One springing member carries both main wheels of a 21.1 kg aircraft, which lands on them at a sink of 2.13 m/s on strips; 60 are built a year. Its M6 axles lie 50 mm above the runway, with each wheel's centre 253.5 mm from the centreline and the wheel's spacer ending at 235.5 mm. It is held from above by four M5 bolts, 45 mm either side of the centreline, 50 mm ahead of and 60 mm behind the axle line, in rubber bushes that need 11 mm holes, have 20 mm faces and keep its top face 211 mm above the runway.

The bow must absorb ½ x 21.1 x 2.13² = 48 J. I use 7075-T6 sheet, which yields at 503 MPa, milled to its outline, since a laser would leave fine cracks in this alloy's edges, and rolled to a 143 mm radius on its middle line.

At 5 mm each wheel sees about 10 N/mm, 690 N and 69 mm of travel. At 4 mm the stress would rise to about 470 MPa and the travel to 97 mm. At 6 mm the wheel force would reach about 910 N.

Width follows the moment: 86 mm between the seats, 64 where the bend begins and 28 at the feet. The worst place is where the bend begins: 690 x 163.5/(64 x 5²/6) = 423 MPa.

The bolt holes sit in 24 mm ears outside the strip that bends, so they don't weaken it. The rubber lets the middle spring too. A mill breaks the cut edges by 0.3 mm, since cracks start there, and paint follows.

The part in build123d (millimetres):

```python
"""Gear bow. x runs from the centreline, y aft with the axle line at y = 144, and z up from the runway. It rocks in its rubber seats, so that its middle springs too. At 21 kg and a sink of 2.13 m/s each wheel takes 690 N and the bow 420 MPa, of 503 at yield."""

from build123d import *

BOW_TOP, BOW_THICK, BOW_FLAT, BOW_RADIUS, BOW_FOOT = 211, 5, 90, 143, 36
BOW_EDGES = ((136, 200), (130, 158))  # front and rear edge, at the top and at the feet
BOW_SEAT_X, BOW_MIDDLE, BOW_EAR = 45, (106, 192), 24  # where it is held; front and rear edge between these places; width of the ears that take its bolts
BOW_BOLTS = [(x, y) for x in (-BOW_SEAT_X, BOW_SEAT_X) for y in (BOW_MIDDLE[0] - BOW_EAR / 2, BOW_MIDDLE[1] + BOW_EAR / 2)]
MAIN_TYRE = (100, 20)
HUB_WIDTH = 20
AXLE = 6
MAIN_SPACER = 8
MAIN_AXLE = (BOW_FLAT + BOW_RADIUS + BOW_THICK / 2 + MAIN_SPACER + HUB_WIDTH / 2, sum(BOW_EDGES[1]) / 2, MAIN_TYRE[0] / 2)
BUSH_BOSS = 11


def steps(first, last, count):
    return [first + (last - first) * k / count for k in range(count + 1)]


def pin(d, start, end):
    """A cylinder from one point to another."""
    way = Vector(end) - Vector(start)
    return Solid.make_cylinder(d / 2, way.length, Plane(start, z_dir=way))


def both_sides(values):
    return [side * v for v in values for side in (1, -1)]


BOW_CENTRE = BOW_TOP - BOW_THICK / 2 - BOW_RADIUS


def bow_edges(turn):
    """The bow's front and rear edge, this many degrees round a leg."""
    return [top + (foot - top) * turn / 90 for top, foot in zip(*BOW_EDGES)]


def bow_middle():
    """The flat between the legs. It is widest where its moment is greatest, and its holes lie in ears outside the strip that bends."""
    half = [*zip((BOW_SEAT_X, BOW_FLAT), (BOW_MIDDLE[0], BOW_EDGES[0][0])), *zip((BOW_FLAT, BOW_SEAT_X), (BOW_EDGES[0][1], BOW_MIDDLE[1]))]
    (_, front), (_, rear) = BOW_BOLTS[:2]
    with BuildSketch() as flat:
        Polygon(*half, *((-x, y) for x, y in half[::-1]), align=None)
        with Locations(*((x, (front + rear) / 2) for x in both_sides([BOW_SEAT_X]))):
            SlotCenterToCenter(rear - front, BOW_EAR, rotation=90)
        fillet(flat.vertices().filter_by(lambda corner: abs(corner.X) < BOW_FLAT - 1 and front + 1 < corner.Y < rear - 1), 6)
        with Locations(*BOW_BOLTS):
            Circle(BUSH_BOSS / 2, mode=Mode.SUBTRACT)
    return flat.sketch


def section(turn):
    front, rear = bow_edges(turn)
    return Pos(BOW_FLAT, 0, BOW_CENTRE) * Rot(Y=turn) * Plane.YZ.location * Face.make_rect(rear - front, BOW_THICK, Plane(((front + rear) / 2, BOW_RADIUS)))

with BuildPart() as part:
    loft([section(turn) for turn in steps(0, 90, 9)])
    extrude(section(90), amount=BOW_CENTRE - BOW_FOOT, dir=(0, 0, -1))
    mirror(about=Plane.YZ)
    extrude(Pos(0, 0, BOW_TOP) * bow_middle(), amount=BOW_THICK, dir=(0, 0, -1))
    add(pin(AXLE + 0.2, (-300, *MAIN_AXLE[1:]), (300, *MAIN_AXLE[1:])), mode=Mode.SUBTRACT)

result = part.part
```
